Top and end walls of a robot's body, 50 a year; drips fall on it. Origin: arm axis at the body's lower edge; x forward, z up.

- Floor top z = 2, M6 at (±456, ±256). Side walls at y = ±271.5, ends at x = ±475.
- Top z = 295: arm foot 148 mm; its lead 9 at (0, -83.5); fitting 25 at (84, 62); lamp 22 at (183, -170); cables 36 at (-158, 0). M4: hood (-158 ±42, ±140), ties (-234, ±246). Cover standoffs 7.1: (230, 0 and ±80), (60, ±92). Below, the arm plate, 220 mm square with its top at z = 290, carries 5 mm foam, tight round foot and fitting, with a 9 mm hole for the lead.
- Bin holder, 80 N of fruit: z = 250 behind x = -258, M4 at (-440 and -300, ±245).
- Screen slope, (250, 295) to (475, 165): cut-out 160 x 224, M3 at 174 x 200, centred 128 down. 22 mm controls (down, y): (150, -180), (85, -195), (77, 134 and 191, 205).
- Front wall: 22 mm at y = ±110, z = 32.
- Both ends: bumper M6 (y ±80, z 78 and 112), with nuts in channels welded behind the wall; M4 (±20, 18), cable 14 (0, 52).

Every face runs straight across the body, so one sheet can form front wall, slope, top, step and rear wall. Separate panels would need welded seams across the top, just where water drips. It is 1.5 mm DC01, laser-cut with all its holes, then folded seven times from the ends inward. At 50 a year this needs no press tool.

The sheet is 543 mm wide, to fit between the side walls. At both ends it turns in by 38 mm and lies on the floor, with 6.6 mm holes for the M6 screws.

The arm's hole is 176 mm, so the foot has 14 mm of air all round and never loads the sheet. The fitting gets 27 mm. The foam, squeezed from 5 to 3.5 mm under the sheet, keeps drips out of both holes, except along the arm's lead: the foam's hole there is 9 mm, as wide as the lead, and doesn't grip it. The foam's designer is asked for 8 mm, just as the 25 mm fitting has a 24 mm hole.

In a plain 176 mm hole, the arm's lead would touch the cut edge: 83.5 + 4.5 = 88 mm, which is the hole's radius. It would chafe there. A 15 mm hole at (0, -83.5) therefore widens the arm's hole, for 3 mm of air round the lead. It reaches 91 mm from the arm's axis, so the sheet still presses on the outer 19 mm of the foam there. The cover above has the same plain 176 mm hole, and its designer is asked for the same 15 mm hole at (0, -83.5). The model below doesn't include the foam or the cover.

Thin sheet can't hold a thread. The M4 points on the top, the step and the end walls are therefore 5.4 mm holes for pressed-in nuts. Controls and lamp have 22.3 mm holes.

CAD program (build123d, mm):

```python
"""Deck. Front wall, screen slope, deck, the step for the bin holder and rear wall, in one sheet."""

import math
from build123d import *

CLEAR = {3: 3.4, 4: 4.5, 5: 5.5, 6: 6.6, 8: 9, 10: 11}
CLINCH = {4: (5.4, 7.9, 2), 6: (8.7, 11, 4)}  # shank, body, height
RAIL_PITCH = 228
RAIL_XS = [k * RAIL_PITCH for k in range(-2, 3)]
RAIL_SCREW_Y = 256
TRUNK_D = 36
BODY_X = 475
BODY_Y = 275
DECK = 295
KNEE = 165
BROW_X = 250
SKIN, LEDGE, BODY_FLOOR, RETURN = 1.5, 2, 2, 38
INNER_Y = BODY_Y - SKIN - LEDGE
SHELF, RISER_X = 250, -258
SLOPE = math.degrees(math.atan2(DECK - KNEE, BODY_X - BROW_X))
ARM_HOLE_R, LAMP_AT, PANEL_HOLE = 88, (183, -170), 22.3
SCREEN_AT = 128
SCREEN_CUTOUT = (160, 224)
SCREEN_SCREWS = (174, 200)
STOP_AT, KEY_SWITCH_AT = (150, -180), (85, -195)
BUTTONS_AT = [(77, 205), (134, 205), (191, 205)]
SOCKET_AT, ISOLATOR_AT = (-110, 32), (110, 32)  # front wall: y, z
PLINTH_SCREWS = [(230, -80), (230, 0), (230, 80), (60, -92), (60, 92)]
HOOD_X = (-236, -80)
HOOD_MID = sum(HOOD_X) / 2
HOOD_SCREWS = [(HOOD_MID + x, y) for x in (-42, 42) for y in (-140, 140)]
HOLDER_SCREWS = [(x, y) for x in (-440, -300) for y in (-245, 245)]
GUSSET_Y = 246
BRACKET_TOP = 132
STIFFENER_YS = (-80, 80)
BRACKET_SCREW_ZS = (BRACKET_TOP - 20, BRACKET_TOP - 54)
BRACKET_SCREWS = [(y, z) for y in STIFFENER_YS for z in BRACKET_SCREW_ZS]
SCANNER_WALL_SCREWS = [(-20, 18), (20, 18)]
WALL_GLAND = (0, 52)  # leads of scanner and bumper
ARM_LEAD, ARM_LEAD_AT, LEAD_AIR = 9, (0, -83.5), 3
CONDUIT_AT = (84, 62)
CONDUIT_FITTING = (20, 25, 20)
DOWN = (Align.CENTER, Align.CENTER, Align.MAX)
STAND = Rot(90, 0, 0)  # a sketch's x and y become x and z
ON_SLOPE = Pos(BROW_X, 0, DECK) * Rot(0, SLOPE, 0)
ON_WALL = Location(Plane((BODY_X, 0, 0), (0, 1, 0), (1, 0, 0)))
ENDS = (Rot(0, 0, 0), Rot(0, 0, 180))


def corners(x, y):
    return [(a * x / 2, b * y / 2) for a in (-1, 1) for b in (-1, 1)]


def top(z):
    return Pos(0, 0, z)


def fold(points, t, r=None):
    """The section of a bent sheet: the points follow one face, the metal lies to their left, r is the inside radius."""
    r, points = r or t, [Vector(*p) for p in points]
    ways = [(b - a).normalized() for a, b in zip(points, points[1:])]
    left = lambda way: Vector(-way.Y, way.X)
    edges, ends = [], []
    for shift in (0, t):
        at = start = points[0] + left(ways[0]) * shift
        for corner, a, b in zip(points[1:], ways, ways[1:]):
            turn = math.atan2(a.cross(b).Z, a.dot(b))
            reach = (r + t if turn > 0 else r) * math.tan(abs(turn) / 2)
            edges.append(Edge.make_line(at, corner - a * reach + left(a) * shift))
            at = corner + b * reach + left(b) * shift
            edges.append(Edge.make_tangent_arc(edges[-1] @ 1, a, at))
        edges.append(Edge.make_line(at, points[-1] + left(ways[-1]) * shift))
        ends.append((start, edges[-1] @ 1))
    return Face(Wire.combine([*edges, *(Edge.make_line(a, b) for a, b in zip(*ends))])[0])


def bore(d, depth, face, spots=((0, 0),)):
    """Holes into a face, whose z points out of the metal."""
    with Locations(*[face * Pos(*spot) for spot in spots]):
        Cylinder(d / 2, depth, align=DOWN, mode=Mode.SUBTRACT)


def block(size, face, r=0, mode=Mode.ADD):
    """A block with round upright corners that stands on a face; a negative height goes into it."""
    with BuildSketch(Plane(face)) as plan:
        RectangleRounded(*size[:2], r) if r else Rectangle(*size[:2])
    extrude(plan.sketch, size[2], mode=mode)


GUSSET_FOOT = [(RISER_X + 24, s * GUSSET_Y) for s in (-1, 1)]

line = [(BODY_X - RETURN, BODY_FLOOR), (BODY_X, BODY_FLOOR), (BODY_X, KNEE), (BROW_X, DECK), (RISER_X, DECK), (RISER_X, SHELF), (-BODY_X, SHELF),
        (-BODY_X, BODY_FLOOR), (RETURN - BODY_X, BODY_FLOOR)]
with BuildPart() as p:
    extrude(STAND * fold(line, SKIN), INNER_Y, both=True)
    deck = top(DECK)
    bore(2 * ARM_HOLE_R, SKIN, deck)
    bore(ARM_LEAD + 2 * LEAD_AIR, SKIN, deck, [ARM_LEAD_AT])  # widens the arm's hole, whose edge the lead would touch
    bore(CONDUIT_FITTING[1] + 2, SKIN, deck, [CONDUIT_AT])
    bore(PANEL_HOLE, SKIN, deck, [LAMP_AT])
    bore(TRUNK_D, SKIN, deck, [(HOOD_MID, 0)])
    bore(CLINCH[4][0], SKIN, deck, [*HOOD_SCREWS, *GUSSET_FOOT])
    bore(7.1, SKIN, deck, PLINTH_SCREWS)
    bore(CLINCH[4][0], SKIN, top(SHELF), HOLDER_SCREWS)
    block((*SCREEN_CUTOUT, -SKIN), ON_SLOPE * Pos(SCREEN_AT, 0), 4, Mode.SUBTRACT)
    bore(CLEAR[3], SKIN, ON_SLOPE * Pos(SCREEN_AT, 0), corners(*SCREEN_SCREWS))
    bore(PANEL_HOLE, SKIN, ON_SLOPE, [STOP_AT, KEY_SWITCH_AT, *BUTTONS_AT])
    bore(PANEL_HOLE, SKIN, ON_WALL, [SOCKET_AT, ISOLATOR_AT])
    for end in ENDS:
        bore(CLEAR[6], SKIN, end * ON_WALL, BRACKET_SCREWS)
        bore(CLINCH[4][0], SKIN, end * ON_WALL, SCANNER_WALL_SCREWS)
        bore(14, SKIN, end * ON_WALL, [WALL_GLAND])
        bore(CLEAR[6], SKIN, end * top(BODY_FLOOR + SKIN), [(RAIL_XS[-1], y) for y in (-RAIL_SCREW_Y, RAIL_SCREW_Y)])

result = p.part
```
